An air cylinder of Ø25 raises and lowers a 22 x 5 mm disc magnet, and this part takes the air's push and leads the magnet's flux, about 0.7 T over its face, out to the steel cylinder wall. The magnet lies in an aluminium sleeve of Ø22.1 bore that ends 0.9 mm above it; measured up from the sleeve's end, the cylinder's ceiling is at 5.25 mm in the raised position and an air hole starts at 3 mm, which the 22 x 1.5 O-ring must stay below. On top stands a light rod with an M3 thread 6.5 mm deep. Round the rod, a polyurethane bumper ring, Ø15 outside and Ø11 inside, stands 0.25 mm out of the ceiling and stops this part's top at 5 mm. Expect 295 N in work and 442 N at proof pressure, in dry air, and 300 pieces a year.

Flux has to cross this part sideways, so it is free-cutting steel, turned from bar with its stud in one piece and nickel plated. A separate stud would only add a joint.

The disc is Ø24.5 and 5 mm high. That keeps 0.25 mm of air to the wall on each side, small enough for the flux to cross. The seal groove lies 1 to 3 mm up, below the air hole. Beside it 3 mm of height remains: 0.7 T x 380 mm² / 210 mm² = 1.3 T, which this steel still carries. The groove's floor, Ø22.3, leaves 1.35 mm for a 1.5 mm cord, a squeeze of 10 % that keeps friction low.

Below, a spigot of Ø22.06 and 0.8 mm centres the piston in the sleeve and leaves 0.1 mm over the magnet for adhesive. The M3 stud is 5.5 mm long, with a thread relief at its foot.

CAD program (build123d, mm):

```python
"""Piston. Piston and back iron of the magnet."""

from build123d import *

SLIP = 0.04
EDGE = 0.3
M3 = 3
BORE = 25
MAGNET_D = 22
BOND = 0.1
SPIGOT_H = 0.8
SLEEVE_BORE = MAGNET_D + BOND
PISTON_D, PISTON_H = 24.5, 5
SEAL_Z = 1
SEAL_W = 2
SEAL_SEAT_D = 22.3  # 10 % squeeze; bore, seal and rod get NLGI 2 pneumatic grease
STUD_L, STUD_RELIEF_D, STUD_RELIEF_W = 5.5, 2.3, 1.1  # M3, for the signal rod
UP = (Align.CENTER, Align.CENTER, Align.MIN)
DOWN = (Align.CENTER, Align.CENTER, Align.MAX)
CUT = Mode.SUBTRACT


def half_section(*corners):
    """The sketch of a turned piece, from (diameter, height) corners."""
    with BuildSketch(Plane.XZ) as sketch:
        with BuildLine():
            Polyline([(d / 2, z) for d, z in corners], close=True)
        make_face()
    return sketch.sketch


def ring_section(inner, outer, z, height):
    """The sketch of a plain ring or groove."""
    return half_section((inner, z), (outer, z), (outer, z + height), (inner, z + height))


def rims(builder, *corners):
    """The circular edges at these (diameter, height) corners."""
    circles = builder.edges().filter_by(GeomType.CIRCLE)
    return [e for e in circles for d, z in corners if abs(2 * e.radius - d) + abs(e.arc_center.Z - z) < 1e-4]


spigot = SLEEVE_BORE - SLIP
with BuildPart() as piston:
    Cylinder(PISTON_D / 2, PISTON_H, align=UP)
    Cylinder(spigot / 2, SPIGOT_H, align=DOWN)
    Cylinder(M3 / 2, PISTON_H + STUD_L, align=UP)
    revolve(ring_section(SEAL_SEAT_D, BORE, SEAL_Z, SEAL_W), Axis.Z, mode=CUT)
    revolve(ring_section(STUD_RELIEF_D, BORE, PISTON_H, STUD_RELIEF_W), Axis.Z, mode=CUT)
    chamfer(rims(piston, (PISTON_D, PISTON_H), (spigot, -SPIGOT_H), (M3, PISTON_H + STUD_L)), EDGE)

result = piston.part
```
